Two stations of an assembly machine need the same support, 127 mm tall, between a steel table and the tooling on top; that makes 80 a year. From the centre of its foot, the table offers 6.6 mm holes at (±20, 0) and places for 6 mm dowels at (7, 8) and (-7, -8), each standing 8 mm into the support. The tooling above is held by two M4 screws at (±20.5, 0). An air cylinder on top pushes with 86 N along x. In the worst case, a jammed tool presses down with 442 N, 117 mm out along x from the centre. The tooling must not dip by more than 0.05 mm there.

The jam is the load that counts: 442 N × 117 mm = 52 N m. A solid block 60 mm long in x and 30 mm wide has a section modulus of 18 000 mm³, so it bears 2.9 N/mm² in bending. What matters is stiffness. The block tilts by ML/EI = 0.00017 rad, which lowers the tool by 0.02 mm, inside the 0.05 allowed.

Aluminium 6061 is stiff enough for that and quick to mill. The foot has two M6 threads 20 mm deep and two dowel holes 11 mm deep, so the dowels never touch bottom. The top has two M4 threads, 13 mm deep. Both ends are drilled after milling, and the block is anodised black.

CAD program (CadQuery, mm):

```python
"""Column."""

import cadquery as cq

DOWEL_D, DOWEL_IN = 6, 8  # station dowels, and how far they stand in each piece
TWIN_BASE = 41
TWIN_HOLE_IN = 10
ESCAPE_STROKE = 20
COLUMN_L, COLUMN_W, COLUMN_H, COLUMN_BOLT, COLUMN_DOWELS = 60, 30, 127, 20, ((7, 8), (-7, -8))
COLUMN_SCREW = (TWIN_BASE + ESCAPE_STROKE) / 2 - TWIN_HOLE_IN
BOTH = (-1, 1)

COLUMN_HOLES, COLUMN_TOP_HOLES = [(i * COLUMN_BOLT, 0) for i in BOTH], [(i * COLUMN_SCREW, 0) for i in BOTH]


def make_column():
    return (
        cq.Workplane("XY")
        .box(COLUMN_L, COLUMN_W, COLUMN_H, centered=(True, True, False))
        .pushPoints(COLUMN_HOLES)
        .circle(6 / 2)
        .cutBlind(20)
        .pushPoints(COLUMN_DOWELS)
        .circle(DOWEL_D / 2)
        .cutBlind(DOWEL_IN + 3)
        .faces(">Z")
        .workplane(origin=(0, 0, COLUMN_H))
        .pushPoints(COLUMN_TOP_HOLES)
        .hole(4, 13)
    )


result = make_column()
```
